The lid of a motor driver's compartment also cools its transistors. Set z = 0 at its outer face, positive inward, x and y from the motor's axis.

It drops into a 72 mm recess, 1.6 mm deep, cut flat at y 29.3. Four M2 countersunk screws hold it on a 66 mm circle, at 45, 135, 225 and 325 degrees. Six transistors, 5.9 x 5.15 mm, face it at z 4.7: columns at x -8 and 3, rows at y -11.4, -17.4 and -23.4. Soft silicone pads, 1.5 mm thick, go between and need about 0.35 mm of squeeze. Three 2.2 mm leads lie on the lid between the columns, from x -5.9 to 0.9. A power socket, 14.6 mm wide at x 7.6, hangs to z 2.05 from y 23.2 outward and needs support when it is plugged in. Two lamps near x 16.35, y 19.8 must be visible. 1,500 a year.

Heat has to cross the lid to the outside, so it is aluminium: 6061-T6, milled from both sides, tumbled and anodised. The plate is 1.6 mm thick and lies flush in its recess.

Silicone conducts far worse than aluminium, so metal should fill most of the gap to the transistors. Two ribs rise to z 3.55, which leaves 1.15 mm for a 1.5 mm pad. They are 4 x 18 mm, long enough for three transistors in a row, and stand 1 mm outside the columns' centre lines. That leaves 9 mm between them for the leads, which take 6.8 mm.

A land of 14 x 5 mm rises to z 2.0, just 0.05 mm under the power socket, so the socket rests on it before the board bends. A 3 mm hole shows the lamps. The screw at 325 degrees breaks the pattern, and with the flat edge it makes sure that ribs and land meet their partners.

CAD program (FreeCAD, mm):

```python
"""Driver lid.

PHASE_Y, POWER_AT and LAMPS_AT are places on the board, seen from its transistor side: their y has the opposite sign to the lid's.
"""

import math
import FreeCAD as App
import Part
from FreeCAD import Vector

SLIP = 0.05  # play of a pilot
CLEARANCE = {2: 2.4, 2.5: 2.9, 3: 3.4}  # ISO 273 medium holes
SUNK_HEAD_D = 4.48
BAY_H = 9.6
BAY_FLAT = 29.3
BAY_CORNER_R = 4
STANDOFF_H = 2.3
LID_D, LID_T = 72, 1.6
LID_PCD = 66
LID_M = 2
LID_ANGLES = [45, 135, 225, 325]  # one screw stands out of step, so that the lid fits one way only
LAND_W, LAND_L, LAND_Y, LAND_CORNER_R = 14, 5, 26.5, 1  # the land under the power socket
POWER_PLAY = 0.1
PAD_W, PAD_L, PAD_T, PAD_SQUEEZE, PAD_CORNER_R, PAD_SPREAD = 4, 18, 1.5, 0.35, 1, 1
BOARD_T = 1.6
PHASE_X = -2.5
PHASE_Y = 17.4
FET_OFFSET = 5.5
FET_COLUMNS = [PHASE_X - FET_OFFSET, PHASE_X + FET_OFFSET]  # high side, low side
FET = (5.9, 5.15, 1)  # TDSON-8
POWER_AT = (7.6, -27.7)
POWER = (14.6, 9, 5.2)
LAMPS_AT = (16.35, -19.8)
LAMP_HOLE_D = 3
Z_BOARD = BAY_H - STANDOFF_H
LAND_TOP = Z_BOARD - POWER[2] - POWER_PLAY
RIB_TOP = Z_BOARD - BOARD_T - FET[2] - PAD_T + PAD_SQUEEZE
PAD_AT = [(FET_COLUMNS[0] - PAD_SPREAD, -PHASE_Y), (FET_COLUMNS[1] + PAD_SPREAD, -PHASE_Y)]


def polar(r, angle):
    return r * math.cos(math.radians(angle)), r * math.sin(math.radians(angle))


def flatted(d, flat, corner_r):
    """A circle with a flat on the connectors' side."""
    r = d / 2
    cy = flat - corner_r
    cx = math.sqrt((r - corner_r) ** 2 - cy ** 2)
    angle = math.degrees(math.atan2(cy, cx))
    x, y = polar(r, angle)
    dx, dy = polar(corner_r, (angle + 90) / 2)
    edges = [
        Part.LineSegment(Vector(cx, flat, 0), Vector(-cx, flat, 0)).toShape(),
        Part.Arc(Vector(-cx, flat, 0), Vector(-cx - dx, cy + dy, 0), Vector(-x, y, 0)).toShape(),
        Part.Arc(Vector(-x, y, 0), Vector(0, -r, 0), Vector(x, y, 0)).toShape(),
        Part.Arc(Vector(x, y, 0), Vector(cx + dx, cy + dy, 0), Vector(cx, flat, 0)).toShape(),
    ]
    return Part.Face(Part.Wire(edges))


def rounded_block(w, l, h, corner_r, x, y):
    """A block centred on x, y, with its upright edges rounded."""
    block = Part.makeBox(w, l, h, Vector(x - w / 2, y - l / 2, 0))
    return block.makeFillet(corner_r, [e for e in block.Edges if e.BoundBox.ZLength > h / 2])


def lid_outline():
    return flatted(LID_D - 2 * SLIP, BAY_FLAT, BAY_CORNER_R)


lid = lid_outline().extrude(Vector(0, 0, LID_T))
raised = [rounded_block(PAD_W, PAD_L, RIB_TOP, PAD_CORNER_R, x, y) for x, y in PAD_AT]
raised.append(rounded_block(LAND_W, LAND_L, LAND_TOP, LAND_CORNER_R, POWER_AT[0], LAND_Y))
lid = lid.multiFuse(raised).removeSplitter()

hole_r = CLEARANCE[LID_M] / 2
head_r = SUNK_HEAD_D / 2
for a in LID_ANGLES:
    at = Vector(*polar(LID_PCD / 2, a), 0)
    lid = lid.cut(Part.makeCylinder(hole_r, LID_T + 1, at))
    lid = lid.cut(Part.makeCone(head_r, hole_r, head_r - hole_r, at))
lid = lid.cut(Part.makeCylinder(LAMP_HOLE_D / 2, LID_T + 2, Vector(LAMPS_AT[0], -LAMPS_AT[1], -1)))

result = lid
Part.show(result)
```
